The piston of a double-acting air cylinder slides in a 40 mm bore at up to 500 mm/s and passes 1,056 N to its rod at 10 bar. It sits on a 10.985 mm ground pilot, which carries an O-ring at the piston's middle. Measured from that middle, two 20 mm cushion sleeves clamp it at 16 mm on either side with 11 kN. It carries a seal 40 x 32 x 3 mm and a split guide ring 40 x 37 x 9.8 mm. On each side a soft bumper, 38 mm across, rests with its back at 13 mm; the bumper's 23.5 mm hole has a lip, 22 mm inside and 1.5 mm thick, that must be caught. The air brings no oil. Make 20,000 a year.

Everything that guides or seals must run true to the pilot, so bore, lands and grooves are turned in one chucking, from 6061-T6 bar.

The body is 39.4 mm across, 0.3 mm clear of the cylinder all round, so the guide ring touches the bore and the metal does not. The guide groove is 37 mm at its root and 10 mm wide, the seal groove 32 mm and 3.6 mm wide. A 3.9 mm land parts them.

Each face has a hub, 23.5 mm across and 3 mm high. A groove at its foot, 22 mm at the root and 1.5 mm wide, catches the bumper's lip. The hub's end takes the clamp: 11 kN on about 205 mm² is 54 MPa, low for this alloy.

The 11 mm bore opens to 11.8 mm at both mouths with a 30° lead-in, so the O-ring on the pilot isn't cut when the piston slides over it.

CAD program (build123d, mm):

```python
"""Piston."""

from math import radians, tan
from build123d import *

BORE = 40
EDGE = 0.5
LEAD_L = 1.5  # with LEAD, only sets the lead-in's 30 degrees to the axis; its length here is FLARE_L
LEAD = LEAD_L * tan(radians(30))
FLARE = 0.8  # what the lead-in adds to the bore's diameter at each mouth
PILOT_D = 11
PISTON_D, PISTON_L, PISTON_HUB, PISTON_HUB_L = 39.4, 32, 23.5, 3
PISTON_FACE = PISTON_L / 2 - PISTON_HUB_L
SEAL_GROOVE, GUIDE_GROOVE, BUMPER_GROOVE = (32, -8, 3.6), (37, -0.5, 10), (22, PISTON_FACE, 1.5)
FLARE_L = FLARE / 2 * LEAD_L / LEAD
PISTON_END = [(PISTON_HUB - 2 * EDGE, PISTON_L / 2), (PISTON_HUB, PISTON_L / 2 - 2 * EDGE), (PISTON_HUB, PISTON_FACE),
              (PISTON_D - 2 * EDGE, PISTON_FACE), (PISTON_D, PISTON_FACE - EDGE)]
PISTON_MOUTH = [(PILOT_D + FLARE, PISTON_L / 2), (PILOT_D, PISTON_L / 2 - FLARE_L)]


def revolved(outline, solid=True):
    """An outline of (diameter, z) revolved about z; a solid one is closed along the axis."""
    ends = [(0, outline[-1][1]), (0, outline[0][1])] if solid else []
    with BuildPart() as body:
        with BuildSketch(Plane.XZ):
            with BuildLine():
                Polyline([(d / 2, z) for d, z in outline + ends], close=True)
            make_face()
        revolve(axis=Axis.Z)
    return body.part


def ring(d1, d2, z, width):
    return revolved([(d1, z), (d2, z), (d2, z + width), (d1, z + width)], solid=False)


with BuildPart() as piston:
    add(revolved(PISTON_END + [(PISTON_D, 0), (PILOT_D, 0)] + PISTON_MOUTH[::-1], solid=False))
    add(ring(BORE, *BUMPER_GROOVE), mode=Mode.SUBTRACT)
    mirror(about=Plane.XY)
    for groove in (SEAL_GROOVE, GUIDE_GROOVE):
        add(ring(BORE, *groove), mode=Mode.SUBTRACT)

result = piston.part
```
